Inside a small controller, a display board is plugged to two boards that stand at right angles behind it. Each controller needs three of these plugs, 150,000 a year in all.

Datum: the middle of the pin row, on the display board's rear face.

- Display board: 1.6 mm thick, eight holes of 1 mm at a pitch of 2.54 mm. The plug is soldered in the reflow oven, before the parts on the front.
- Socket: its mouth lies 2.8 mm behind the datum face, and its wells end at 9.18 mm.
- The face of the board behind runs parallel to the pin row, 1.27 mm from it, right up to the display board.
- Current: up to 0.6 A at 5 V. The boards are held by other parts, so the pins carry no pull.

A standard straight header at 2.54 mm pitch does this, so it is bought. The body is PA6T, which stands the reflow oven, and the pins are tinned brass, 0.64 mm square.

The body is 2.4 mm high, or 1.2 mm each side of the pins. That just clears the neighbouring board's face at 1.27 mm. It is 2.54 mm deep and so ends before the socket's mouth at 2.8 mm.

The pins stand 6 mm out of the body and end 8.54 mm behind the display board, 0.64 mm short of the wells' ends. On the other side they are 3 mm long. That passes the 1.6 mm board and leaves 1.4 mm for the solder joint.

The part in FreeCAD (millimetres):

```python
"""Pin header. Straight, 2.54 pitch. The origin lies between the pins, on the face that meets the display board."""

import FreeCAD as App
import Part
from FreeCAD import Vector

PIN_PITCH = 2.54
LEAD_L = 3
HEADER_PINS = 8
HEADER_PIN = 0.64
HEADER_H = 2.4
HEADER_L = 6

pins = [
    Part.makeBox(
        HEADER_PIN,
        LEAD_L + PIN_PITCH + HEADER_L,
        HEADER_PIN,
        Vector((i - (HEADER_PINS - 1) / 2) * PIN_PITCH - HEADER_PIN / 2, -LEAD_L, -HEADER_PIN / 2),
    )
    for i in range(HEADER_PINS)
]

header = (
    Part.makeBox(
        HEADER_PINS * PIN_PITCH,
        PIN_PITCH,
        HEADER_H,
        Vector(-HEADER_PINS * PIN_PITCH / 2, 0, -HEADER_H / 2),
    )
    .multiFuse(pins)
    .removeSplitter()
)

result = header
Part.show(result)
```
